An exhaust pipe passes through a sheet wall in a generator's canopy and must be steadied there. Datum: the wall's face, directly under the pipe; z = 0 at the pipe's underside.

- Pipe: 101.6 outside, square to the wall, hot from gas at up to 520 °C.
- Its weight stands on the silencer, so it rises up to 12 mm at the wall as it heats, and must be free to.
- The silencer also holds it lengthwise, 348 mm out from this face on the same side, so as it heats it moves about 3 mm toward the wall.
- The pipe is held by an M8 U-bolt with legs 109.6 apart, nuts below.
- Two step bolts in the wall, at x ±65 and z = -32, have shoulders 12 across and 5 long.
- Sideways jolt: 22 kg of pipe at 2 g, 430 N.
- Rain can reach it. One per set, 400 a year.

Steady sideways, free upward: that calls for a bracket that slides on the wall's bolts. It is an angle of 4 mm stainless 304, laser-cut and folded once, since paint would not last beside this pipe.

The pipe lies on a shelf 164 wide and 65 deep. Two 9 mm holes take the U-bolt 45 mm from the leg's back, so a spanner reaches its nuts past the wall bolts' heads.

The leg hangs 58 mm down the wall and has two upright slots, 12.6 x 27. Cold, each bolt sits near the top of its slot with 1.5 mm above it and 13.5 mm below. The bracket can therefore rise the full 12 mm with 1.5 to spare. Sideways there are only 0.3 mm of play on each side.

The shoulders are longer than the sheet is thick, so tightened bolts never clamp the slide.

Lengthwise the bracket needs room too. Over 348 mm and 500 degrees the pipe grows 348 x 500 x 0.0000175 = 3 mm toward the wall, and takes the bracket, clamped to it, along. Shoulders of 5 mm leave the 4 mm sheet only 1 mm: it would bow the wall and drag as it rises. So the wall's designer is asked for shoulders 8 mm long on these two bolts, still 12 across, and the bracket is meant for those. The silencer's sliding foot, which has the same bolts, keeps its 5 mm. The bracket is set out against the heads, 8 - 4 = 4 mm off the wall, before the U-bolt is tightened, which leaves 1 mm when hot.

The part in OpenSCAD (millimetres):

```openscad
// Exhaust hanger.
// About the underside of the pipe and the back of its own leg, which stands 4 off the bulkhead when cold and 1 when hot.
// It rises in its slots as the pipe grows.

$fn = 96;
eps = 0.01;

CLEAR_M8 = 9;
SHOULDER_D = 12;
BOTH = [1, -1];
EXHAUST_D = 101.6;
HANGER_T = 4;
HANGER_OUT = 45;
HANGER_BOLTS = [for (s = BOTH) [s * 65, -32]];
U_BOLT_HALF = EXHAUST_D / 2 + 4;
// room for the exhaust to grow, along the silencer and upward
HOT_GROWTH = 8;
HOT_RISE = 12;

SLIDE_W = SHOULDER_D + 0.6;
SLIDE_L = SHOULDER_D + HOT_GROWTH + 3;
U_BOLT_LEGS = [for (s = BOTH) [s * U_BOLT_HALF, HANGER_OUT]];

HANGER_W = 164;
HANGER_H = 58;
BEND_R = HANGER_T;  // inside radius of the fold

function arc(c, r, a0, a1, n = 24) =
    [for (i = [0:n]) let (a = a0 + (a1 - a0) * i / n) c + r * [cos(a), sin(a)]];

// The section of the folded sheet, in y and z.
module bent(out, down, t, r) {
    c = [r + t, -r - t];
    polygon(concat(
        [[out, 0]],
        arc(c, r + t, 90, 180),
        [[0, -down], [t, -down]],
        arc(c, r, 180, 90),
        [[out, -t]]
    ));
}

// An upright slot with round ends, w wide and h high overall.
module slot(w, h) {
    hull()
        for (s = BOTH)
            translate([0, s * (h - w) / 2])
                circle(d = w);
}

module exhaust_hanger() {
    difference() {
        rotate([90, 0, 90])
            linear_extrude(height = HANGER_W, center = true)
                bent(HANGER_OUT + 20, HANGER_H, HANGER_T, BEND_R);

        for (p = HANGER_BOLTS)
            translate([p[0], HANGER_T + eps, p[1] - HOT_RISE / 2])
                rotate([90, 0, 0])
                    linear_extrude(height = HANGER_T + 2 * eps)
                        slot(SLIDE_W, SLIDE_L - HOT_GROWTH + HOT_RISE);

        for (p = U_BOLT_LEGS)
            translate([p[0], p[1], -HANGER_T - eps])
                cylinder(d = CLEAR_M8, h = HANGER_T + 2 * eps);
    }
}

exhaust_hanger();
```
